- This piece bolts a servo motor to its machine and holds the front bearing.
- Datum: mounting face, on the shaft axis; distances run rearwards.
- Machine: 180 mm square frame, four M12 on a 200 circle, pilot 114.3 h7 up to 5 high.
- Bearing: 80 outside, 18 wide, from 10 to 28 mm; its outer ring is 68 inside. A plate on four M3 screws (88 circle, at 45°) must press on it.
- A circlip, 52 across its lugs, goes in from the front.
- Optional lip seal: 65 outside, 10 wide.
- Housing: seam at 20 mm, spigot 170.92 across and 5 long, with a 1.5 mm O-ring round it that seals in this piece's bore. M8 × 25 screws enter from the front at (-48.5, 80.5) and every 90°; a 4 mm dowel at (83.5, -47.5) stands out 4.
- Live coil ends reach forward to 20.5 mm, between radii 51 and 74.
- Bearing load 2,370 N across, 490 N along. Coolant splash.
- 6,000 a year.

With pockets, ribs and bosses at 6,000 a year, this is a die casting in A380. It is painted first; then the face, pilot and seats are turned, so the fits are bare metal.

The plate is 16.5 mm thick, and 20 at the lugs that meet the housing. Solid, it would be too thick to cast well, so its back is cored round the bolt seats and under the lugs. The M8 heads sit in edge slots 12 mm deep, which leaves 8 mm under them and keeps them below the mounting face.

The bearing seat is 17.85 mm deep, so the ring stands 0.15 mm out and the plate can press on it. A relief of 71 mm diameter keeps the shoulder off the bearing's seal and inner ring. The 55 mm throat passes the circlip. A hub 3 mm proud gives the lip seal its full 10 mm. The floor opposite the coils is at 14.5 mm or deeper, 6 mm away from them.

The part in FreeCAD (millimetres):

```python
"""Front flange. Die-cast and painted black; face, pilot and seats are bare, turned metal."""

import FreeCAD as App
import Part
from FreeCAD import Vector
from math import acos, atan2, copysign, cos, degrees, hypot, pi, radians, sin, sqrt, tan

STOCK = 0.5  # left on faces that are machined
DRAFT = 1.2  # outside walls
CORE_DRAFT = 2.5  # pockets, ribs and bosses
CAST_R = 1.5
FRAME = 180
FRAME_CLIP_D, FRAME_CLIP_R = 230, 8
MOUNT_PCD, MOUNT_D = 200, 13.5  # for M12
PILOT_D, PILOT_H, PILOT_PLAY, PILOT_CHAMFER = 114.3, 4, 0.02, 1  # 114.3 h7
PILOT_CUT = 0.5  # the pilot is turned only this far into the recess
PLATE_T, FLANGE_T = 16.5, 20
RECESS_D, RECESS_DEPTH = 155, 3.5
RING_BORE, HUB_D, HUB_H = 104, 73, 3
RIBS, RIB_W, RIB_H, POCKET_DEPTH = 6, 6, 2, 4
SEAL_D, SEAL_Z, THROAT_D = 65, 7, 55  # seat for a 10 wide lip seal, left empty
SLOT_W, SLOT_DEPTH, SLOT_EDGE_R = 17, 12, 1
LUG_BLEND = 2.2
WEB_Z, GUTTER_R, GUTTER_Z = 8, 80.5, 4
BACK_RIBS, BACK_RIB_W, LEDGE_Z = 8, 4, 14.5
CORING_WALL, CORING_FLOOR, BOLT_SEAT_D, BOLT_RIB_W = 2.8, 3.5, 19, 10  # pockets in the back of the plate
BARREL_D = 176
RIDGE_IN, RIDGE_OUT, RIDGE_SLOPE, RIDGE_R = 41.5, 55, 15, 2.5
TIE_X = 48.5
TIE_Y = 80.5
TIE_CLEAR = 9
DOWEL = (83.5, -47.5)
DOWEL_OUT = 4
DOWEL_CORE_D, DOWEL_CORE_L = 3.7, 14  # cored lead in the flange's lug
DOWEL_LOOSE = 4.2
FRONT_SPIGOT = 171
LEAD_IN = 0.6
SPIGOT_L = 5
FRONT_BEARING, FRONT_BEARING_Z = (40, 80, 18), 10  # 6208-2RS
RETAINER_PCD = 88
RETAINER_BOSS = 6.5
RETAINER_NIP = 0.15  # the outer ring stands this far out of its boss, so that the screws spring the retainer onto it with 1700 N
RETAINER_FREE_L = 2  # the threads begin so deep, which gives the screws 4 of length to stretch
RETAINER_Z = FRONT_BEARING_Z + FRONT_BEARING[2]
BOSS_Z = RETAINER_Z - RETAINER_NIP
BOSS_WALL = 5
M3 = dict(d=3, pitch=0.5, clear=3.4, close=3.2, drill=2.5, tapped=7, drilled=8.5)
ORIGIN, AXIS = Vector(0, 0, 0), Vector(0, 0, 1)


def polar(r, angle):
    return r * cos(radians(angle)), r * sin(radians(angle))


def ring(d, count, start=0):
    return [polar(d / 2, start + 360 * k / count) for k in range(count)]


def slope(length, angle=CORE_DRAFT):
    return length * tan(radians(angle))


TIES = [(-TIE_X, TIE_Y), (-TIE_Y, -TIE_X), (TIE_X, -TIE_Y), (TIE_Y, TIE_X)]
MOUNTS = ring(MOUNT_PCD, 4, 45)
RETAINER_SCREWS = ring(RETAINER_PCD, 4, 45)


# An outline is a list of corners (point, arc). The way to the next corner is straight if arc is None,
# or else an arc = (centre, turn), with turn = 1 for counterclockwise and -1 for clockwise.


def left_of(point, start, end, arc):
    """How far a point lies to the left of a line or an arc, and the direction to the left there."""
    if arc:
        centre, turn = arc
        spoke = centre - point
        return turn * ((start - centre).Length - spoke.Length), spoke * (turn / spoke.Length)
    way = end - start
    normal = Vector(-way.y, way.x, 0) * (1 / way.Length)
    return (point - start).dot(normal), normal


def rounded(outline, radii):
    """The outline with fillets of one radius, or of one radius for each corner; smooth corners stay."""
    if not isinstance(radii, list):
        radii = [radii] * len(outline)
    result = []
    for k, (corner, arc) in enumerate(outline):
        before, after = outline[k - 1], outline[(k + 1) % len(outline)]
        ways = [(before[0], corner, before[1]), (corner, after[0], arc)]
        m, n = [left_of(corner, *way)[1] for way in ways]
        bend = m.cross(n).z
        if radii[k] == 0 or abs(bend) < 1e-3:
            result.append((corner, arc))
            continue
        # The centre lies at the radius from both sides
        reach = copysign(radii[k], bend)
        centre = corner
        for _ in range(30):
            (a, m), (b, n) = [left_of(centre, *way) for way in ways]
            a, b = reach - a, reach - b
            centre = centre + Vector(a * n.y - b * m.y, b * m.x - a * n.x, 0) * (1 / m.cross(n).z)
        result += [(centre - m * reach, (centre, copysign(1, bend))), (centre - n * reach, arc)]
    return result


def wire(outline, z=0):
    lift = Vector(0, 0, z)
    edges = []
    for (start, arc), (end, _) in zip(outline, outline[1:] + outline[:1]):
        if arc:
            centre, turn = arc
            a, b = start - centre, end - centre
            first = atan2(a.y, a.x)
            half = (turn * (atan2(b.y, b.x) - first)) % (2 * pi) / 2
            middle = centre + Vector(cos(first + turn * half), sin(first + turn * half), 0) * a.Length
            edges.append(Part.Arc(start + lift, middle + lift, end + lift).toShape())
        else:
            edges.append(Part.LineSegment(start + lift, end + lift).toShape())
    return Part.Wire(edges)


def outline_of(face):
    """The outline of a flat face, with the pieces of an arc joined"""
    border = face.OuterWire
    corners = []
    for vertex, edge in zip(border.OrderedVertexes, border.OrderedEdges):
        start, arc = vertex.Point, None
        if isinstance(edge.Curve, Part.Circle):
            centre = edge.Curve.Center
            middle = edge.valueAt((edge.FirstParameter + edge.LastParameter) / 2)
            arc = (centre, copysign(1, (start - centre).cross(middle - centre).z))
        corners.append((start, arc))
    return [(point, arc) for (point, arc), (_, last) in zip(corners, corners[-1:] + corners[:-1])
            if not (arc and last and (arc[0] - last[0]).Length < 1e-5)]


def disc(r, x=0, y=0):
    return Part.Face(Part.Wire(Part.makeCircle(r, Vector(x, y, 0))))


def around(shape, count, start=0):
    """Copies of a shape round the axis"""
    return [shape.rotated(ORIGIN, AXIS, start + 360 * k / count) for k in range(count)]


def quarters(corners):
    """A whole outline from the corners (x, y, arc) of one quarter"""
    return [(App.Rotation(AXIS, angle).multVec(Vector(x, y, 0)), arc) for angle in (0, 90, 180, 270) for x, y, arc in corners]


def revolved(corners):
    """A round piece from its half section, through corners (u, v) or (u, v, radius)."""
    outline = [(Vector(c[0], c[1], 0), None) for c in corners]
    face = Part.Face(wire(rounded(outline, [c[2] if len(c) > 2 else 0 for c in corners])))
    face.rotate(ORIGIN, Vector(1, 0, 0), 90)
    return face.revolve(ORIGIN, AXIS, 360)


def hole(d, depth, drill=None, drilled=None):
    """A blind hole from z = 0 down, with the drill's point; a tapped one goes on at the drill's size."""
    drill, drilled = drill or d, drilled or depth
    step = [(drill / 2, -depth), (drill / 2, -drilled)] if drill < d else []
    return revolved([(0, 0), (d / 2, 0), (d / 2, -depth), *step, (0, -drilled - 0.3 * drill)])


def tapped(size):
    return hole(size["d"], size["tapped"], size["drill"], size["drilled"])


def drafted(outline, z, far_z, draft):
    """A body from a smooth outline at z to far_z, where it is smaller by the draft."""
    following = outline[1:] + outline[:1]
    area = sum(a[0].cross(b[0]).z for a, b in zip(outline, following))
    inset = copysign(slope(abs(far_z - z), draft), area)
    far = [(point + left_of(point, point, after[0], arc)[1] * inset, arc) for (point, arc), after in zip(outline, following)]
    return Part.makeLoft([wire(outline, z), wire(far, far_z)], True, True)


def pocket(outline, z, far_z, radius=CAST_R, draft=CORE_DRAFT):
    """A drafted body from an outline at z to far_z, with the far edges rounded."""
    tool = drafted(outline, z, far_z, draft)
    return tool.makeFillet(radius, [e for e in tool.Edges if all(abs(v.Z - far_z) < 1e-3 for v in e.Vertexes)])


def case_outline(grow=0):
    """The housing's outline, a barrel with eight ridges, which the lugs on the back of the plate repeat."""
    barrel, top, side = BARREL_D / 2 + grow, FRAME / 2 + grow, RIDGE_OUT + grow
    lean = radians(RIDGE_SLOPE)
    flank = RIDGE_IN * cos(lean) - FRAME / 2 * sin(lean) - grow  # from the axis to the sloping side
    foot_x, foot_y = polar(barrel, degrees(acos(flank / barrel)) - RIDGE_SLOPE)
    head_x = (flank + top * sin(lean)) / cos(lean)
    side_y = sqrt(barrel ** 2 - side ** 2)
    arc = (ORIGIN, 1)
    outline = quarters([(side, side_y, None), (side, top, None), (head_x, top, None), (foot_x, foot_y, arc),
                        (-foot_x, foot_y, None), (-head_x, top, None), (-side, top, None), (-side, side_y, arc)])
    return rounded(outline, [RIDGE_R - grow, RIDGE_R + grow, RIDGE_R + grow, RIDGE_R - grow] * 8)


FLANGE_ROOM_R = FRONT_SPIGOT / 2 - STOCK
FLANGE_BOSS_R = FRONT_BEARING[1] / 2 + BOSS_WALL
SPIGOT_FLOOR = FLANGE_T - SPIGOT_L - 0.3
RING_RELIEF_R, RING_RELIEF = 35.5, 0.8  # the shoulder touches the outer ring only


def plate_outline(inset=0):
    side, clip = FRAME / 2 - inset, FRAME_CLIP_D / 2 - inset
    end = sqrt(clip ** 2 - side ** 2)
    return rounded(quarters([(side, end, (ORIGIN, 1)), (end, side, None)]), FRAME_CLIP_R - inset)


def slot_outline(width):
    """A slot from a case screw out through the edge of the plate"""
    near, far = Vector(TIE_Y, TIE_X, 0), Vector(TIE_Y + 2 * SLOT_W, TIE_X, 0)
    half = Vector(0, width / 2, 0)
    return [(near - half, None), (far - half, (far, 1)), (far + half, None), (near + half, (near, 1))]


def corner_coring():
    """Pockets that keep the walls of one corner even, beside the ridges and round the bolt's seat"""
    plate = Part.Face(wire(plate_outline(CORING_WALL)))
    bolt_rib = Part.makePlane(FRAME_CLIP_D / 2, BOLT_RIB_W, Vector(0, -BOLT_RIB_W / 2, 0)).rotated(ORIGIN, AXIS, 45)
    upper = plate.common(Part.makePlane(FRAME, FRAME, Vector(0, TIE_X, 0))).cut([
        Part.Face(wire(case_outline(0.4))),
        Part.Face(wire(slot_outline(SLOT_W + 2 * CORING_WALL))),
        disc(BOLT_SEAT_D / 2, *MOUNTS[0]),
        bolt_rib,
    ])
    # Below the slot, between the barrel and the edge
    lower = plate.common(Part.makePlane(FRAME, TIE_X - SLOT_W / 2 - CORING_WALL)).cut(disc(BARREL_D / 2 + 0.4))
    return [rounded(outline_of(face), 1.5) for face in upper.Faces + lower.Faces]


def lug_coring(edge, start):
    """The pocket under a ridge that has no screw, from start across the ridge, and out to a wall short of edge"""
    room = Part.makePlane(RIDGE_OUT - 2.5 - start, edge - CORING_WALL, Vector(start, 0, 0)).cut(disc(BARREL_D / 2 + 0.4))
    return rounded(outline_of(room.Faces[0]), 1.7)


def back_rooms():
    """Two neighbouring rooms between the ribs behind the web"""
    width = BACK_RIB_W - 1
    rib = Part.makePlane(FLANGE_ROOM_R, width, Vector(FLANGE_ROOM_R / 2, -width / 2, 0))
    rooms = disc(FLANGE_ROOM_R - 0.3).cut(
        [disc(FLANGE_BOSS_R)]
        + around(rib, BACK_RIBS, 180 / BACK_RIBS)
        + [disc(RETAINER_BOSS / 2 + 0.6, x, y) for x, y in RETAINER_SCREWS]
        + [disc(SLOT_W / 2 + CORING_WALL, x, y) for x, y in TIES])
    return [rounded(outline_of(face), 2.2) for face in rooms.Faces if face.CenterOfMass.x > 1 and face.CenterOfMass.y > -1]


def flange_lugs():
    """The ridges' feet on the back of the plate, blended into it."""
    lug = drafted(case_outline(), PLATE_T, FLANGE_T + STOCK, DRAFT)
    lugs = Part.makeCylinder(FRAME_CLIP_D / 2, 1, Vector(0, 0, PLATE_T - 1)).fuse(lug)
    feet = [e for e in lugs.Edges if all(abs(v.Z - PLATE_T) < 1e-3 and hypot(v.X, v.Y) < FRAME_CLIP_D / 2 - 1 for v in e.Vertexes)]
    lugs = lugs.makeFillet(LUG_BLEND, feet)
    lugs = lugs.common(drafted(plate_outline(0.3), PLATE_T, PLATE_T + FLANGE_T, DRAFT))
    return lugs.fuse(lug).removeSplitter()


def flange_casting():
    pilot, back, bearing = PILOT_D / 2 + STOCK, FLANGE_T + STOCK, FRONT_BEARING[1] / 2 - STOCK
    rib = Part.makePlane(RING_BORE / 2, RIB_W, Vector(RING_BORE / 4, -RIB_W / 2, 0))
    sectors = disc(RING_BORE / 2 - 0.3).cut([disc(HUB_D / 2 + 0.3)] + around(rib, RIBS, 90))
    sector = rounded(outline_of(sectors.Faces[0]), 2)
    web = Part.makeCone(GUTTER_R + 0.4, GUTTER_R - 0.6, FLANGE_T)
    rooms = [pocket(room, LEDGE_Z, GUTTER_Z, 1).cut(web).fuse(pocket(room, LEDGE_Z, WEB_Z)).removeSplitter() for room in back_rooms()]
    mouths = [(lug_coring(FRAME / 2, RIDGE_IN + 1.5), back), (lug_coring(DOWEL[0] - DOWEL_LOOSE / 2, RIDGE_IN - 3), back),
              *[(outline, PLATE_T + LUG_BLEND) for outline in corner_coring()]]
    lug_pocket, short_pocket, *corings = [pocket(outline, z, CORING_FLOOR, 0.6, 2) for outline, z in mouths]

    flange = drafted(plate_outline(), PLATE_T, -STOCK, DRAFT)
    # Slots for the heads of the case screws, rounded where they break through the edge
    flange = flange.cut(around(pocket(slot_outline(SLOT_W + 0.5), -1, SLOT_DEPTH, 1.2, 2), 4))
    rims = [e for e in flange.Edges
            if all(max(abs(v.X), abs(v.Y)) > FRAME / 2 - 0.5 for v in e.Vertexes)
            and 0 < e.CenterOfMass.z < SLOT_DEPTH + 0.1
            and min(abs(e.CenterOfMass.x), abs(e.CenterOfMass.y)) < TIE_X + SLOT_W]
    flange = flange.makeFillet(SLOT_EDGE_R, rims)
    flange = flange.fuse(flange_lugs()).removeSplitter()
    # Ring recess, pilot ring and hub
    flange = flange.cut(revolved([(0, -1), (RECESS_D / 2 + 0.1, -1), (RECESS_D / 2 - 0.2, RECESS_DEPTH, CAST_R), (0, RECESS_DEPTH)]))
    flange = flange.fuse(revolved([
        (0, -HUB_H), (HUB_D / 2 - 0.1, -HUB_H), (HUB_D / 2, -RIB_H), (RING_BORE / 2, -RIB_H), (RING_BORE / 2 + 0.1, -PILOT_H), (pilot, -PILOT_H),
        (pilot + 0.2, RECESS_DEPTH, CAST_R), (pilot + 3, RECESS_DEPTH), (pilot + 3, WEB_Z), (0, WEB_Z)])).removeSplitter()
    flange = flange.cut(around(pocket(sector, -RIB_H, POCKET_DEPTH), RIBS))
    # Room for the coil ends round the bearing boss, with ribs, a gutter, and bosses for the retainer
    flange = flange.cut(revolved([(0, LEDGE_Z), (FLANGE_ROOM_R - 0.2, LEDGE_Z), (FLANGE_ROOM_R + 0.1, back), (0, back)]))
    boss_h = RETAINER_Z + STOCK - LEDGE_Z
    bosses = [Part.makeCone(FLANGE_BOSS_R - 0.2, FLANGE_BOSS_R - 0.8, boss_h, Vector(0, 0, LEDGE_Z))]
    bosses += [Part.makeCone(RETAINER_BOSS / 2 + 0.5, RETAINER_BOSS / 2, boss_h, Vector(x, y, LEDGE_Z)) for x, y in RETAINER_SCREWS]
    flange = flange.fuse(bosses).removeSplitter()
    flange = flange.cut([copy for tool in rooms + corings for copy in around(tool, 4)])
    # The lugs without a screw are hollow; in the fourth the pocket stops short of the dowel
    flange = flange.cut(around(lug_pocket, 4)[:3] + [short_pocket.rotated(ORIGIN, AXIS, 270)])
    flange = flange.cut(Part.makeCone(DOWEL_CORE_D / 2 - slope(DOWEL_CORE_L), DOWEL_CORE_D / 2, DOWEL_CORE_L, Vector(*DOWEL, back - DOWEL_CORE_L)))
    # Cored seal seat, throat, bearing pocket and mounting holes
    flange = flange.cut(revolved([
        (0, -PILOT_H), (SEAL_D / 2 - STOCK, -PILOT_H), (SEAL_D / 2 - STOCK - 0.4, SEAL_Z - STOCK, 1), (THROAT_D / 2 - STOCK, SEAL_Z - STOCK),
        (THROAT_D / 2 - STOCK - 0.2, FRONT_BEARING_Z + STOCK), (bearing - 0.6, FRONT_BEARING_Z + STOCK, 1), (bearing, RETAINER_Z + 1), (0, RETAINER_Z + 1)]))
    return flange.cut([Part.makeCone(MOUNT_D / 2 - 0.3, MOUNT_D / 2 - 0.9, PLATE_T + 1, Vector(x, y, -1)) for x, y in MOUNTS])


out, pilot, seat = FRAME_CLIP_D, (PILOT_D - PILOT_PLAY) / 2, FRONT_BEARING[1] / 2
back = RETAINER_Z + 2
flange = flange_casting()
# Mounting face and pilot
flange = flange.cut(revolved([
    (pilot - PILOT_CHAMFER - 1, -PILOT_H - 1), (pilot, PILOT_CHAMFER - PILOT_H), (pilot, PILOT_CUT, 0.4), (pilot + 4, PILOT_CUT),
    (pilot + 4, 0), (out, 0), (out, -PILOT_H - 1)]))
# Seal seat, throat and bearing seat
flange = flange.cut(revolved([
    (0, -PILOT_H), (SEAL_D / 2 + 1, -HUB_H - 0.5), (SEAL_D / 2, 0.5 - HUB_H), (SEAL_D / 2, SEAL_Z, 0.4), (THROAT_D / 2, SEAL_Z), (THROAT_D / 2, FRONT_BEARING_Z - RING_RELIEF),
    (RING_RELIEF_R, FRONT_BEARING_Z - RING_RELIEF, 0.4), (RING_RELIEF_R, FRONT_BEARING_Z), (seat, FRONT_BEARING_Z, 0.4), (seat, BOSS_Z - LEAD_IN), (seat + LEAD_IN, BOSS_Z),
    (FLANGE_BOSS_R + 10, BOSS_Z), (FLANGE_BOSS_R + 10, back), (0, back)]))
# Seat for the housing's spigot, and the faces of the lugs
spigot = FRONT_SPIGOT / 2
flange = flange.cut(revolved([
    (spigot - 2, back), (spigot - 2, SPIGOT_FLOOR), (spigot, SPIGOT_FLOOR, 0.4), (spigot, FLANGE_T - 1.5 * LEAD_IN),
    (spigot + LEAD_IN, FLANGE_T), (out, FLANGE_T), (out, back)]))
flange = flange.cut([Part.makeCylinder(MOUNT_D / 2, 2 * FLANGE_T, Vector(x, y, -FLANGE_T)) for x, y in MOUNTS])
flange = flange.cut([Part.makeCylinder(TIE_CLEAR / 2, FLANGE_T - SLOT_DEPTH + 1, Vector(x, y, SLOT_DEPTH - 1)) for x, y in TIES])
flange = flange.cut([hole(M3["clear"], RETAINER_FREE_L).translated(Vector(x, y, BOSS_Z)) for x, y in RETAINER_SCREWS])
flange = flange.cut([tapped(M3).translated(Vector(x, y, BOSS_Z - RETAINER_FREE_L)) for x, y in RETAINER_SCREWS])
flange = flange.cut(hole(DOWEL_LOOSE, DOWEL_OUT + 0.5).translated(Vector(*DOWEL, FLANGE_T)))

result = flange.removeSplitter()
Part.show(result)
```
